A support beside a cart's drive wheel carries the wheel's load from its seat up into the deck frame. Heights are from the seat's upper face, lengths from the axle's centreline.
- The deck's underside is at 275 mm.
- A square tube, 140 x 140 mm with outer corners of 18 mm radius, crosses directly above the axle, with its top against the deck.
- Two cross plates close the ends, with inner faces at ±205 mm.
- The seat has M20 threads at ±150 mm, 191 mm from the wheel's middle plane. They are cut after welding and must stay free.
- Room: 155 to 190 mm from the wheel's middle plane; the wheel's side face is at 150 mm, and the edge of the seat's opening for the wheel at 158 mm.
- Load: 50 kN upward, from a bearing whose middle is 197 mm from the wheel's middle plane.
- It becomes part of the welded frame. 160 a year.

The plate fills the space between seat and deck: 410 mm long, 275 mm high and 25 mm thick. It stands 12 mm from the wheel.

Three cut-outs shape it. At the top a notch 142 mm wide and 140 mm deep straddles the tube with 1 mm to spare on each side, so the load enters both tube and deck. At the bottom corners two arches, each 100 mm long and 60 mm high, keep plate and weld off the seat's threads. Without them the plate would stand partly over the M20 holes, which begin 181 mm out.

That leaves a foot 210 mm long. Its mean stress is 50,000 / (210 x 25) = 9.5 N/mm². The bearing's middle lies 22.5 mm outside the plate's; if the foot took all that bending, it would add 50,000 x 22.5 / (210 x 25² / 6) = 51 N/mm². For 61 N/mm² in all S235 is ample; the thickness serves stiffness and a large weld on the outer side. On the wheel's side the seat ends 4 mm from the plate, so the fillet there has a leg of 4 mm at most. The load, 10 mm outside the outer weld, pulls on it with 50,000 x 10 / 25 = 20,000 N, or 34 N/mm² on its throat of 2.8 mm. It could bear that, but so small a weld cools too fast on plates of 25 and 30 mm, and may crack. The plate as drawn lacks a bevel for a deeper one: along the foot, its lower edge on the wheel's side must be cut back by 10 mm at 45°, and the groove welded full. The middle of that weld lies 20 mm from the outer one, so the pull becomes 50,000 x 10 / 20 = 25,000 N, or 12 N/mm² on 10 mm of weld. The corners of notch and arches are rounded, 12 and 25 mm, to keep cracks from starting. It is plasma-cut and, but for the bevel, needs no machining.

The model, in FreeCAD:

```python
"""Seat cheek, drawn lying flat: x runs along the cart from the axle's centreline, y up from the seat's upper face."""

import FreeCAD as App
import Part
from FreeCAD import Vector

DECK_Z = 650
DECK_T = 15
SOFFIT = DECK_Z - DECK_T
EDGE_H = 150
EDGE_T = 10
GRID_H = EDGE_H - EDGE_T
PLATE_T = 25
WHEEL_D = 400
AXLE_Z = WHEEL_D / 2
HOUSING_H = 130
SEAT_Z = AXLE_Z + HOUSING_H
SEAT_T = 30
CHEEK_L = 410
CHEEK_ARCH = (100, 60)


def rounded_block(x, y, length, width, radius):
    """Block as thick as the plate, centred on x, y, with rounded upright edges."""
    block = Part.makeBox(length, width, PLATE_T, Vector(x - length / 2, y - width / 2, 0))
    upright = [e for e in block.Edges if e.BoundBox.ZLength > PLATE_T / 2]
    return block.makeFillet(radius, upright)


height = SOFFIT - SEAT_Z - SEAT_T
cheek = Part.makeBox(CHEEK_L, height, PLATE_T, Vector(-CHEEK_L / 2, 0, 0))
cheek = cheek.cut(rounded_block(0, height, GRID_H + 2, 2 * GRID_H, 12))  # straddles the cross member
for x in (-CHEEK_L / 2, CHEEK_L / 2):
    cheek = cheek.cut(rounded_block(x, 0, 2 * CHEEK_ARCH[0], 2 * CHEEK_ARCH[1], 25))  # keeps cheek and welds off the seat's threads

result = cheek.removeSplitter()
Part.show(result)
```
